- Identifies a small plastic-cased servo, and shows whether its rear cover has been taken off.
- Goes on one broad side, 40 mm long and 40.5 high, with edges rounded to 1.5 mm. The rear seam runs 11.5 mm above the rear face, the front seam 28.5 mm above it.
- The front cover must come off without disturbing it.
- A plug window, 9.8 mm wide, runs from the rear seam 5.8 mm toward the rear face. Its middle is 15 mm from one end of the side. The plug passes 1.2 mm or more from the seam, and must stay clear.
- The servo passes an opening 0.5 mm wider than its 20 mm body.
- Handled often, indoors; 50,000 a year.

To show an opened rear cover, the label has to lie across the rear seam; to leave the front cover free, it must stop short of the other one. A height of 15.3 mm, from 6.55 to 21.85 above the rear face, does both.

All but the lowest 0.85 mm of the plug window falls inside that area. I cut a notch 10 mm wide from the lower edge up to the seam, which leaves 0.1 mm each side of the window and a tab of film over the seam on either hand.

Self-adhesive PET film, 0.1 mm thick, stands handling and hardly adds to the body's width. But plain PET is tough enough to be peeled off whole and pressed back, and then it doesn't show that the cover has been off. So I chose tamper-evident (void) PET, which leaves a lasting pattern when it is lifted. A steel-rule die cuts the outline in one stroke. Outer corners are rounded to 0.8 mm, since sharp ones lift first, and the notch's to 0.5. Those cover only the window's corners, within 0.5 mm of the seam, where no plug passes.

The model, in FreeCAD:

```python
"""Label of tamper-evident (void) PET, flat, with its middle at the origin and its outer face toward +Z.

X runs along the side, away from the end that the window is measured from. Y runs down toward the rear face, so the notch is at +Y.
WINDOW_X and LABEL_X count from the output axis, 10 mm from that end; REAR_SEAM and LABEL_Z count from the rear face.
"""

import math

import FreeCAD as App
import Part
from FreeCAD import Vector

REAR_SEAM = 11.5
WINDOW_X = 5
LABEL_X, LABEL_Z, LABEL_L, LABEL_H, LABEL_T = 5.2, 14.2, 26, 15.3, 0.1
LABEL_R, LABEL_NOTCH_W, LABEL_NOTCH_R = 0.8, 10, 0.5


def label_points():
    """Corners (x, y, radius) of the label, with its notch round the window."""
    left, right = WINDOW_X - LABEL_X - LABEL_NOTCH_W / 2, WINDOW_X - LABEL_X + LABEL_NOTCH_W / 2
    x, y, seam = LABEL_L / 2, LABEL_H / 2, LABEL_Z - REAR_SEAM
    notch = [(right, y), (right, seam), (left, seam), (left, y)]
    return [(-x, -y, LABEL_R), (x, -y, LABEL_R), (x, y, LABEL_R), *[(*p, LABEL_NOTCH_R) for p in notch], (-x, y, LABEL_R)]


def rounded_outline(corners):
    """Closed wire through square corners (x, y, radius), each rounded to its radius."""
    points = [Vector(x, y, 0) for x, y, r in corners]
    arcs = []
    for i, (x, y, r) in enumerate(corners):
        p = points[i]
        back = (points[i - 1] - p).normalize() * r
        ahead = (points[(i + 1) % len(points)] - p).normalize() * r
        middle = p + (back + ahead) * (1 - math.sqrt(0.5))
        arcs.append((p + back, middle, p + ahead))
    edges = []
    for i, (start, middle, end) in enumerate(arcs):
        edges.append(Part.LineSegment(arcs[i - 1][2], start).toShape())
        edges.append(Part.Arc(start, middle, end).toShape())
    return Part.Wire(edges)


outline = rounded_outline(label_points())
label = Part.Face(outline).extrude(Vector(0, 0, LABEL_T))

result = label
Part.show(result)
```
